- Rim for a bonded polyurethane tyre, 250 mm outside, 210 mm inside and 90 mm wide, on a towing tractor. 40 a year.
- Datum: the axle flange's outer face. The flange is 100 mm across and 12 mm thick, with six M10 threads on a 76 mm circle and a 40 mm spigot, 10 mm long, standing outward.
- The outer axle bearing is centred 33 mm inboard of the datum; the tyre's middle should lie over it.
- A fixed hub stands inside: 90 mm across from 15 mm inboard, with screw heads out to 128 mm from 68 mm inboard and a 136 mm flange from 78 mm inboard. The gear case begins 90 mm inboard.
- Load 4.7 kN; drive torque up to 350 N m.

If the tyre sat level with the axle flange, its load would hang 33 mm outside the bearing. I therefore make the wheel a deep cup: the web bolts to the flange's outer face and the rim reaches back over the hub. The 90 mm rim starts 12 mm outboard of the datum, so its middle falls exactly 33 mm inboard.

It is turned from C45 bar, since 40 a year don't pay for a casting pattern. The rim is 210 mm outside for the tyre and 180 mm inside. That leaves 15 mm of metal under the tyre and 26 mm of air round the screw heads. The rim ends where the hub's flange begins, 12 mm short of the gear case.

The web is 12 mm thick, with a 40 mm bore on the spigot and six 11 mm holes. At 350 N m the screws' circle carries 350 / 0.038 = 9.2 kN, which the friction of six tight M10 screws can hold.

The model, in CadQuery:

```python
"""Drive wheel. z = 0 is the web's outer face, 12 mm outboard of the datum; z points inboard, so the datum lies at z = 12."""

import cadquery as cq

WHEEL_W = 90
RIM_D = 210
WHEEL_PCD = 76
CLEAR = {3: 3.4, 4: 4.5, 5: 5.5, 6: 6.6, 8: 9, 10: 11, 12: 13.5, 16: 17.5}

# Rim and web
wheel = (
    cq.Workplane("XY")
    .circle(RIM_D / 2)
    .extrude(WHEEL_W)
    .faces(">Z")
    .workplane()
    .hole(RIM_D - 30, WHEEL_W - 12)
    .faces("<Z or >Z")
    .edges()
    .chamfer(1)
)

# Centre bore, chamfered at both ends
wheel = (
    wheel.faces(">Z")
    .workplane(origin=(0, 0, 0))
    .hole(40)
    .edges("%CIRCLE")
    .edges(cq.selectors.RadiusNthSelector(0))
    .chamfer(1)
)

# Bolt circle
wheel = (
    wheel.faces(">Z")
    .workplane(origin=(0, 0, 0))
    .polarArray(WHEEL_PCD / 2, 30, 360, 6)
    .hole(CLEAR[10])
)

result = wheel
```
